We need a foot that catches the nose of an indoor wheeled robot if a heavy load tips it forward. Two sit side by side under the nose. Normally they must not touch anything.

Datum: the axis of an M6 threaded hole in the underside of an 8 mm steel plate, 21 mm above the floor. The front wheels, 127 mm in diameter, touch the floor 89.5 mm behind that axis. The robot drives onto 1:12 ramps, and the foot must clear the ramp as the wheels reach it. Past 8.5 degrees of nose-down tilt the robot no longer falls back, so catch it well before.

Take 300 N on each foot, with some sliding on hard indoor floors that must not be scratched. Under the plate nothing else stands within 25 mm of the axis, but the plate itself ends 12.2 mm ahead of it. Quantity: 600 a year.

Height settles this part. Where the wheels meet a 1:12 ramp, its surface has risen about 7.9 mm below the front of the foot's flat face. I leave 9 mm to the floor, so the foot is 12 mm tall. It then touches at atan(9 / 97.5) = 5.3 degrees, well short of 8.5.

Acetal slides on hard floors without scratching them, and a round part turns from bar with no tooling. The diameter is 24 mm, with a 4 mm radius round the lower edge so that it rides over small ridges.

One M6 button-head screw holds it, in a 12 mm pocket 8 mm deep. The head stays 4.7 mm above the sliding face. That leaves a 4 mm web under the head, which gets only 1 N·m, because acetal creeps under a hard clamp. Medium thread lock keeps so lightly tightened a screw from working loose. The flat ring is 16 mm outside and 12 inside: 300 N / 88 mm² = 3.4 MPa, which is low for acetal. Tilted, the foot lands on the ring's front edge first, so that edge will wear.

The model, in OpenSCAD:

```openscad
/*
Skid. Stands under the nose, clear of the floor, so that a load far forward
can't tip the robot; z = 0 seats on the steel plate's underside, and z points
down to the floor.
*/

$fn = 96;

CLEAR = 6.6;  // clearance hole, M6
SHELL_Z = 21;
SKID_D = 24;
SKID_R = 4;
SKID_POCKET = 12;
SKID_WEB = 4;
SKID_LIFT = 9;  // above the floor: the skids clear the foot of a 1:12 ramp, and catch the nose at 5.3 degrees
SKID_H = SHELL_Z - SKID_LIFT;
eps = 0.01;

module body() {
    rotate_extrude()
        hull() {
            square([SKID_D / 2, SKID_H - SKID_R]);
            square([SKID_D / 2 - SKID_R, SKID_H]);
            translate([SKID_D / 2 - SKID_R, SKID_H - SKID_R])
                circle(r = SKID_R);
        }
}

module skid() {
    difference() {
        body();
        translate([0, 0, -eps])
            cylinder(d = CLEAR, h = SKID_H + 2 * eps);
        translate([0, 0, SKID_WEB])
            cylinder(d = SKID_POCKET, h = SKID_H - SKID_WEB + eps);
    }
}

skid();
```
